This part holds a track's worm reducer in the frame and stops it turning. Take the output axis as the datum.

The frame's lower rail is 155 below it and the upper rail 100 above; both are 30 wide. The reducer has a flat face with a 95 spigot, 3 high, and M8 threads every 45° on a 115 circle. A post outside blocks the key at the lowest thread. The output shaft runs in its own bearing on that post, and that bearing decides where the reducer sits. Welding may leave the frame 1 mm out in any direction, and we don't want to machine it afterwards.

The reaction torque is 139 N·m at its peak, in both directions; the gear motor weighs 12.5 kg, and the shaft pushes the reducer sideways with about 1.2 kN. Uprights stand 202 ahead and 285 behind. 200 a year, for damp air.

The shaft places the reducer, so this plate must grip it without locating it. The spigot's hole is 97 mm and the seven screw holes are 10 mm, which gives 1 mm of float all round. The eighth hole is left out, as no key reaches it.

Friction then has to hold the torque. Even at a modest 10 kN per screw and a friction of 0.15, seven screws on a 57.5 mm radius hold 7 × 10 × 0.15 × 57.5 = 604 N·m, against 139. Sideways they hold 10.5 kN, against 1.2. The reducer's seat stays free of paint, because a soft coat would let the screws lose their grip.

It is a flat 6 mm plate of S235, laser-cut, so every hole comes in one operation. It is 255 mm high to fill the space between the rails, and is welded to both. It widens from 110 to 150 mm around the reducer. There is a further 70 mm hole below the spigot.

The model, in build123d:

```python
"""Drive plate."""

import math
from build123d import *

def polar(radius, angle, about=(0, 0)):
    return (about[0] + radius * math.cos(math.radians(angle)), about[1] + radius * math.sin(math.radians(angle)))


PLATE = 6
UPRIGHT_X = (92, 609, 868)
BEAM_TOP, SILL_HEIGHT, UPRIGHT_LENGTH = 155, 40, 255
DECK_Z = BEAM_TOP + SILL_HEIGHT
RAIL_Z = DECK_Z + UPRIGHT_LENGTH
MEMBER_X = (309, UPRIGHT_X[1])  # under the sprockets and under the middle uprights
DRIVE_PLATE_WIDTH = 150
DRIVE_PLATE_FOOT = 110
DRIVE_PLATE_HOLE = 70
DRIVE_HOLE_DROP = 106
SPROCKET_AT = (MEMBER_X[0], 350)
WORM_BOLT_R = 57.5
WORM_SPIGOT = 95
WORM_FLOAT = 2  # spigot and screws have this much room in the plate: the shaft lines the reducer up, and the screws clamp it there
WORM_SCREWS = (0, 45, 90, 135, 180, 225, 315)  # the post covers the eighth hole

low, high, wide, foot = DECK_Z - SPROCKET_AT[1], RAIL_Z - SPROCKET_AT[1], DRIVE_PLATE_WIDTH / 2, DRIVE_PLATE_FOOT / 2
with BuildPart() as plate:
    with BuildSketch():
        Polygon((-foot, low), (foot, low), (wide, -40), (wide, 40), (foot, high), (-foot, high), (-wide, 40), (-wide, -40), align=None)
        Circle((WORM_SPIGOT + WORM_FLOAT) / 2, mode=Mode.SUBTRACT)
        with Locations((0, -DRIVE_HOLE_DROP)):
            Circle(DRIVE_PLATE_HOLE / 2, mode=Mode.SUBTRACT)
        with Locations(*[polar(WORM_BOLT_R, angle) for angle in WORM_SCREWS]):
            Circle((8 + WORM_FLOAT) / 2, mode=Mode.SUBTRACT)
    extrude(amount=PLATE)

result = plate.part
```
